- Carries two motor drivers and a control tray inside a sealed hull, and leads the drivers' heat into the steel floor.
- Datum: the plate's middle; x across the vehicle, y along it.
- Floor: flat, with a 1 mm thermal pad (3 W/m K) and M8 studs at (±280, ±70).
- Drivers: 140 mm wide on bases 166 mm deep and 6 mm thick, centred at x ±190, with M6 × 16 screws 110 mm apart in x and 150 mm in y.
- Tray: four rubber mounts with 10 mm M6 studs at (±88, ±65).
- Heat: allow 120 W from each driver.
- Room: 780 mm across; a battery tray begins at y 97.
- Vibration and some condensation. 30 a year.

Heat has to spread from two driver bases over a wide piece of floor, so one aluminium plate reaches under everything: 610 × 180 mm, 7 mm short of the battery tray. Over that area 240 W through the pad costs 240 × 0.001 / (3 × 0.11) = 0.7 K.

The screws set the thickness. An M6 × 16 screw through a 6 mm base leaves 10 mm of thread, and the mounts' studs are 10 mm long too. A 10 mm plate uses all of it, and nothing stands out underneath to pierce the pad. In 6061-T6 that is 1.7 diameters of engagement.

The laser cuts the outline with 8 mm corners. A jig then guides twelve M6 threads, eight for the drivers and four for the tray, and four 9 mm holes for the floor studs. The plate stays unpainted, since the alloy bears some condensation.

CAD program (OpenSCAD, mm):

```openscad
// Rear cooling plate.

$fn = 96;

CLEAR_M8 = 9;  // ISO 273
BEARER_X = 280;
COOLER = [610, 180];
COOLER_T = 10;
COOLER_R = 8;
COOLER_BOLT = 70;
DRIVER_X = 190;
DRIVER_SCREWS = [110, 150];
TRAY_MOUNTS = [176, 130];
SCREW_D = 6;
eps = 0.1;


function corners_of(size, middle = [0, 0]) =
    [for (i = [-1, 1], j = [-1, 1]) middle + [i * size[0] / 2, j * size[1] / 2]];


// Holes through the plate.
module drill(d, points) {
    for (p = points)
        translate([p[0], p[1], -eps])
            cylinder(d = d, h = COOLER_T + 2 * eps);
}


// A block that stands on the origin, with rounded upright edges.
module block(size, radius) {
    linear_extrude(size[2])
        offset(r = radius)
            square([size[0] - 2 * radius, size[1] - 2 * radius], center = true);
}


module cooling_plate() {
    difference() {
        block([COOLER[0], COOLER[1], COOLER_T], COOLER_R);
        drill(CLEAR_M8, corners_of([2 * BEARER_X, 2 * COOLER_BOLT]));
        for (s = [-1, 1])
            drill(SCREW_D, corners_of(DRIVER_SCREWS, [s * DRIVER_X, 0]));
    }
}


difference() {
    cooling_plate();
    drill(SCREW_D, corners_of(TRAY_MOUNTS));
}
```
